Please design the upright for the corners of a floor-standing machine cabinet. Heights are from its lower end.

It stands on a foot plate at 0 and carries deck bars at 785 mm. The levelling foot under that plate stands inward of the post's axis, by 37 mm one way and 35 mm the other. Rails 40 x 40 mm butt against it: from the side with centres at 20, 430 and 765, from front or rear at 20 and 765. Each rail end has an M8 button screw on its axis, with a 14 mm head and a 5 mm hexagon socket. These screws must stay out of sight but be tightened after the rails are in place.

Door stops and catches are clamped to the inner side at about 135 and 705, and adjusted there. At 233 a lock tongue, 16 to 19 mm behind the front face, swings 4 mm into the same side.

The machine weighs 215 kg; on an uneven floor two posts may carry it all, 1,055 N each. Dry workshop. We need 160 a year, one pattern for all four corners.

Adjustable stops, a lock pocket and hidden screws all ask for a slot down each face, so I take standard anodised 40 x 40 profile in 6063-T6 with an 8 mm slot. It is sawn to 785 mm and drilled in a jig. A square tube would need every one of those features made separately.

The rail screws' heads sit behind the slot's 4.3 mm lips. A key reaches each through a 7 mm hole straight across the post, which passes a 5 mm hexagon, 5.8 over its corners. There are three holes one way, at 20, 430 and 765, and two the other way, at 20 and 765. Because they go right through, the same post fits every corner.

Strength doesn't govern: where two key holes cross, 1,055 N on about 620 mm² is 1.7 MPa. The foot's offsets add bending of 39 and 37 N m. If the post took all of it, on a section modulus of about 5,500 mm³, that would be 14 MPa more. The 16 MPa together are a tenth of the 170 MPa at which 6063-T6 yields.

The part in build123d (millimetres):

```python
"""Corner post."""

from functools import cache
from build123d import *

PROFILE, LIP = 40, 4.3  # T-slot profile 40 x 40, slot 8
FRAME_BOTTOM, FRAME_TOP = 155, 940
LOW, MID, HIGH = FRAME_BOTTOM + PROFILE / 2, 585, FRAME_TOP - PROFILE / 2  # heights of the rails above the floor; the post's lower end is at FRAME_BOTTOM
KEY_HOLE = 7  # the key reaches each concealed screw through the crossing bar
SLIM = 20
SLIM_LIP = 1.8
TAP_DRILL = {3: 2.5, 4: 3.3, 5: 4.2, 6: 5.0, 8: 6.8, 16: 14.0}
UP = (0, 0, 1)
RIGHT = (1, 0, 0)
BACK = (0, 1, 0)
CUT = Mode.SUBTRACT
HANGING = (Align.CENTER, Align.CENTER, Align.MAX)


def at(point, up=UP, along=None):
    """A place whose z points out of the face that a hole enters or a screw bears on."""
    return Plane(origin=point, x_dir=along, z_dir=up).location


def drill(places, d, depth):
    with Locations(*places):
        Cylinder(d / 2, depth, align=HANGING, mode=CUT)


@cache
def t_slot_section(size):
    mouth, lip, inside, shoulder, floor, depth, core, radius = {
        PROFILE: (8.2, LIP, 20, 7.4, 10.4, 12.2, TAP_DRILL[8], 3), SLIM: (6.2, SLIM_LIP, 11, 3.4, 5.6, 6.1, TAP_DRILL[5], 1.5)}[size]
    half = [(mouth / 2, 0), (mouth / 2, lip), (inside / 2, lip), (inside / 2, shoulder), (floor / 2, depth)]
    with BuildSketch() as section:
        RectangleRounded(size, size, radius)
        with PolarLocations(size / 2, 4):
            Polygon(*[(-d, w) for w, d in half], *[(-d, -w) for w, d in half[::-1]], align=None, mode=CUT)
        Circle(core / 2, mode=CUT)
        if size == PROFILE:
            with GridLocations(30, 30, 2, 2):
                Rectangle(5.5, 5.5, mode=CUT)
    return section.sketch


def cross_holes(size, way, zs, d):
    drill([at(Vector(way) * size / 2 + Vector(0, 0, z), way) for z in zs], d, size)


@cache
def make_corner_post():
    with BuildPart() as post:
        extrude(t_slot_section(PROFILE), FRAME_TOP - FRAME_BOTTOM)
        cross_holes(PROFILE, RIGHT, [z - FRAME_BOTTOM for z in (LOW, MID, HIGH)], KEY_HOLE)
        cross_holes(PROFILE, BACK, [z - FRAME_BOTTOM for z in (LOW, HIGH)], KEY_HOLE)
    return post.part


result = make_corner_post()
```
